- Three of these stand across a horizontal air receiver and carry the deck with all of a compressor's machinery. 1,800 a year.
- Datum: the receiver's axis; y back, z up.
- Below: the receiver's shell, Ø500. Above: the flat underside of a 4 mm steel deck at z = 294 mm, 700 mm wide. This part joins both.
- Load: at most half of the machine's 440 kg on one part, 2.2 kN. The heaviest unit, the drive, stands on rubber mounts at y = 277, 222, −47 and −58 mm.
- An 8 mm cable runs along the deck's underside at y = −324 mm and must pass.
- At the right end of the receiver, a weld bead begins 17 mm from this part's middle plane.

The drive stands far behind the receiver's axis, so the deck needs support well out to the side. The saddle's top edge reaches 274 mm each way, almost as far back as the rearmost mount. In front it still leaves 46 mm to the cable.

It is a flat plate of 6 mm S235, laser cut without a bend. At the right end that leaves 14 mm between its face and the weld bead.

The lower edge is cut to the shell's 250 mm radius and holds it over 92°. That gives 402 mm of arc to weld, so 2.2 kN loads the thin shell with only 5.5 N/mm on average.

From the ends of the arc, 180 mm from the middle, the sides slope outward to the deck. Even with all of 2.2 kN on one tip, the 120 mm high root sees 2.2 kN × 94 mm / 14,500 mm³ = 14 MPa. Over the top of the shell 44 mm of plate remains.

The part in build123d (millimetres):

```python
"""Saddle."""

import math
from functools import cache
from build123d import *

CUT = Mode.SUBTRACT
TANK_R = 250
TANK_Z = 352
SADDLE_T = 6
SADDLE_TOP = 274
SADDLE_TIP = 180
DECK_T = 4
DECK_Z = 650


def under_tank(y):
    return TANK_Z - math.sqrt(TANK_R ** 2 - y ** 2)


@cache
def make_saddle():
    top, tip = DECK_Z - DECK_T - TANK_Z, TANK_Z - under_tank(SADDLE_TIP)
    with BuildPart() as part:
        with BuildSketch(Plane.YZ):
            Polygon((-SADDLE_TIP, tip), (SADDLE_TIP, tip), (SADDLE_TOP, top), (-SADDLE_TOP, top), align=None)
            Circle(TANK_R, mode=CUT)
        extrude(amount=SADDLE_T / 2, both=True)
    return part.part


result = make_saddle()
```
